- Bearing at each end of the hub on which a cart's caster beam rocks, 3 degrees each way, slowly and often at rest.
- Pin: hardened and ground, 69.94 across, standing still.
- Hub: 271 long, 130 outside, ground bore 80.00. Welding the hub into the beam may shrink the bore by 0.1 before the bush goes in.
- Beyond each hub end, 10.5 is left to a fixed steel shim ring, 90 outside, which takes the beam's end thrust.
- Load: 108 kN upward on the hub, acting up to 160 either side of its middle along the pin.
- Grease comes from a nipple at the hub's middle. Floor dust reaches the ends.
- 120 a year.

Slow rocking under a high load, with grease, suits phosphor bronze on a hardened pin. With 60 in the hub and a 10 thick rim, the bore is 70 long, but only the 60 in the hub closes onto the pin and carries, centred 105.5 from the hub's middle. With the load 160 off the middle, one bush takes 108 x 265.5 / 211 = 136 kN, or 32 MPa.

The rim is 100 across, covers the whole shim and takes the end thrust on bronze. It leaves 0.5 of play in the 10.5 gap.

A plain bore would starve where it carries. The load holds its lower side against the pin, and 3 degrees of rocking slide it only 1.8, so grease from the hub's middle would escape above the pin and hardly reach the loaded side. The bore therefore has a helical groove, half round, 3 wide and 1.5 deep in a wall of 4.95, at a pitch of 30, from the inner end to 5 short of the rim. The groove crosses the loaded side twice at most, which leaves 54 of the 60 and raises the pressure to 36 MPa. Rocking does not spread the grease over the 27 between two crossings, so the nipple must be used with the cart lifted until its casters hang free: the play then opens below the pin, and grease from the groove fills it.

The outside is 80.09, a press fit. Grip and weld shrinkage together can close the bore by 0.19, so it is turned to 70.19 and ends between 70.00 and 70.10 in the hub, with 0.06 to 0.16 of play on the pin; under the rim, which nothing grips, it stays wider. That saves reaming inside a finished beam. Bore and seat are turned from tube in one chucking, so they run true to each other. Chamfers of 1 lead the bush into the hub and the pin into the bush.

The model, in CadQuery:

```python
"""Pivot bush."""

import cadquery as cq

PIVOT_D = 70
BUSH_D = 80
BUSH_L = 60
BUSH_RIM_D = 100
BUSH_RIM = 10
BUSH_PRESS = 0.09
HUB_SHRINK = 0.1
GROOVE_W = 3  # half round
GROOVE_PITCH = 30
GROOVE_END = 5  # short of the rim
BUSH_BORE = PIVOT_D + BUSH_PRESS + HUB_SHRINK  # closes to size as the bush is pressed into the welded hub


def half_section(points):
    """The sketch that is revolved for a round piece, from (diameter, z) points."""
    return cq.Workplane("XZ").polyline([(d / 2, z) for d, z in points]).close()


outside = BUSH_D + BUSH_PRESS
# The grease groove starts outside the inner end, so that it opens into the hub's hollow
groove = cq.Wire.makeHelix(
    GROOVE_PITCH,
    BUSH_L + GROOVE_W / 2 - GROOVE_END,
    BUSH_BORE / 2,
    center=cq.Vector(0, 0, -BUSH_L - GROOVE_W),
)
bush = (
    half_section([(BUSH_BORE, -BUSH_L), (outside, -BUSH_L), (outside, 0), (BUSH_RIM_D, 0), (BUSH_RIM_D, BUSH_RIM), (BUSH_BORE, BUSH_RIM)])
    .revolve(360, (0, 0, 0), (0, 1, 0))
    .faces("<Z").edges().chamfer(1)
    .faces(">Z").edges(cq.selectors.RadiusNthSelector(0)).chamfer(1)
)
groove_cutter = (
    cq.Workplane(cq.Plane(groove.startPoint(), (-1, 0, 0), groove.tangentAt(0)))
    .circle(GROOVE_W / 2)
    .sweep(groove, isFrenet=True)
)

result = bush.cut(groove_cutter)
```
